- Side wall of a tray that shakes sideways at up to 30 m/s². It guides a 0.7 kg gate that slides along it by hand.
- Datum: the tray base's top face at its rear edge. The base is 640 long.
- A clamp's pad crosses the full width of the base and ends 43 mm behind its front edge.
- Inner faces of the two walls: 226 apart. The base is 254 wide.
- The gate's side stands from 20 to 82 above the datum.
- M4 screws come up through the base, 27.5 mm from its rear edge and then every 135 mm, five in all.
- Operators reach over the wall to change plates.
- Left and right are both needed: 1,200 pieces a year.

Weight costs driving force here, so I rout the wall from phenolic laminate, 12 thick, which fits between the 226 mm bay and the edge of the base. It runs 595 from the rear edge and stops 2 mm short of the clamp's pad. At 66 high it guides the gate over most of its side.

Its own 0.66 kg and the gate push with about 40 N near 40 mm up: 1.6 N m. Against half the wall's thickness, that pulls 1,600 / 6 / 5 = 53 N on an M4 screw on average, and more on those beside the gate. The threads go 12 deep into the lower edge, in mid thickness, which leaves 4 mm of laminate on both sides.

The front upper corner is rounded to 10, and the top and front edges have 2 mm chamfers for the operator's forearms. Both faces are alike, so one piece serves left and right.

The model, in build123d:

```python
"""Tray wall. x runs along the tray toward its rear edge, which lies at x = 295, and y up from the base's top face."""

from build123d import *

FRONT = (0, -1, 0)
HIGH = (Align.CENTER, Align.CENTER, Align.MAX)


def row(count, pitch, middle=0):
    return [middle + (k - (count - 1) / 2) * pitch for k in range(count)]


PITCH = {3: 0.5, 4: 0.7, 5: 0.8, 6: 1, 8: 1.25, 10: 1.5, 12: 1.75, 16: 2}
TAP_DRILL = {3: 2.5, 4: 3.3, 5: 4.2, 6: 5, 8: 6.8, 10: 8.5, 12: 10.2, 16: 14}
TRAY_BACK = 295
BOARD = 12
WALL_H, WALL_FRONT, WALL_R, WALL_BEVEL = 66, -300, 10, 2
WALL_SCREWS = row(5, 135, -2.5)


def facing(way, points):
    """Places whose z points out of a face: for its holes, and for the screws in them."""
    return [Plane(origin=p, z_dir=way).location for p in points]


def drilled(d, depth):
    Cylinder(d / 2, depth, align=HIGH, mode=Mode.SUBTRACT)


def tapped(d, depth):
    """A blind thread, drilled three pitches deeper."""
    drilled(d, depth)
    drilled(TAP_DRILL[d], depth + 3 * PITCH[d])


with BuildPart() as board:
    with BuildSketch() as outline:
        Polygon((WALL_FRONT, 0), (TRAY_BACK, 0), (TRAY_BACK, WALL_H), (WALL_FRONT, WALL_H), align=None)
        fillet(outline.vertices().group_by(Axis.X)[0].sort_by(Axis.Y)[-1], WALL_R)
    extrude(amount=BOARD)
    chamfer([e for e in board.edges().filter_by(Plane.XY) if e.center().Y > 1 and e.center().X < TRAY_BACK - 1], WALL_BEVEL)
    with Locations(*facing(FRONT, [(y, 0, BOARD / 2) for y in WALL_SCREWS])):
        tapped(4, 12)

result = board.part
```
